Every wheel of a small off-road robot turns in one of these, 600 a year, often under water and with 1.4 kN of bump load and 400 N sideways at the ground, 165 mm below the axle. Measured outward from the face of the wheel carrier to which it is fixed: the tyre's middle lies at 23 mm, two 6004 bearings (42 mm outside, 12 mm wide) with a 7 mm spacer between them start 2 mm inside the carrier and end at 29 mm, a 25 x 37 x 5 lip seal follows, and the wheel's 58 mm flange turns from 36 mm on. M6 screws come through the carrier on a 38 mm square and reach 14 mm past its face.

Water and side load decide this part. The side load tips it with 66 N m and the bump with 1400 × 0.023 = 32 N m. At worst that is 98/(2 × 0.038) = 1290 N on each of two screws, so the M6 threads in the aluminium are 16 mm deep.

I turn it from 6061-T6 and bore the bearings' seat and the seal's seat in one chucking, so the lip runs true to the shaft. The bearing seat is 41.99 mm, a light press fit, and 29 mm deep; the last 2 mm of the ring stand out and centre the housing in the carrier. Flange sealant on the housing's face, round the bore and the screw holes, keeps water out of that joint. The step down to the seal's 37 mm is the shoulder for the outer ring. The seal is pressed in from the wheel's side, and its rubber is up to 0.3 mm larger than the bore, so a square edge there can shave it and let water past. The bore therefore has a lead-in 0.7 mm long at 20°, which opens the mouth to 37.5 mm and leaves 4.3 mm of the seal's width gripped.

The outside is 68 mm, which leaves 4 mm of metal beyond the threads. It tapers to 50 mm from 21 mm on, just past the drilled holes' ends at 19 mm. At 35 mm long it stays 1 mm off the wheel's flange. Seats are masked for the coating.

CAD program (CadQuery, mm):

```python
"""Hub housing."""

import cadquery as cq

PITCH = {3: 0.5, 4: 0.7, 5: 0.8, 6: 1, 8: 1.25, 10: 1.5, 12: 1.75}
HUB_LAND_D = 25
B6004 = (20, 42, 12, 27)
SEAT_FIT = 0.01
SPACER = 7
HUB_BEARINGS = 2 * B6004[2] + SPACER
HUB_PILOT, HOUSING_D, HOUSING_LIP, HOUSING_GRID = 2, 68, 6, 38
HUB_SEAL = (HUB_LAND_D, 37, 5)
SEAL_LEAD = (0.255, 0.7)  # lead-in for the seal's rubber, 20 degrees: depth and length

HOUSING_SEAT, HOUSING_FIT = HUB_BEARINGS - HUB_PILOT, (B6004[1] - SEAT_FIT) / 2
HOUSING_L = HOUSING_SEAT + HOUSING_LIP
HOUSING_OUTSIDE = [(HOUSING_D / 2 - 0.5, 0), (HOUSING_D / 2, 0.5), (HOUSING_D / 2, 21), (HOUSING_D / 2 - 9, HOUSING_L)]
HOUSING_INSIDE = [(HUB_SEAL[1] / 2 + SEAL_LEAD[0], HOUSING_L), (HUB_SEAL[1] / 2, HOUSING_L - SEAL_LEAD[1]), (HUB_SEAL[1] / 2, HOUSING_SEAT), (HOUSING_FIT, HOUSING_SEAT), (HOUSING_FIT, 0.5), (HOUSING_FIT + 0.5, 0)]
HOUSING_THREAD = 16


def holes(d, depth):
    return (
        cq.Workplane("XY")
        .rarray(HOUSING_GRID, HOUSING_GRID, 2, 2)
        .circle(d / 2)
        .extrude(depth)
    )


def tapped(body, d, depth):
    """Blind threads, drilled three pitches deeper."""
    pitch = PITCH[d]
    return body.cut(holes(d, depth)).cut(holes(d - pitch, depth + 3 * pitch))


housing = (
    cq.Workplane("XZ")
    .polyline(HOUSING_OUTSIDE + HOUSING_INSIDE)
    .close()
    .revolve(360, (0, 0, 0), (0, 1, 0))
)
housing = tapped(housing, 6, HOUSING_THREAD)

result = housing
```
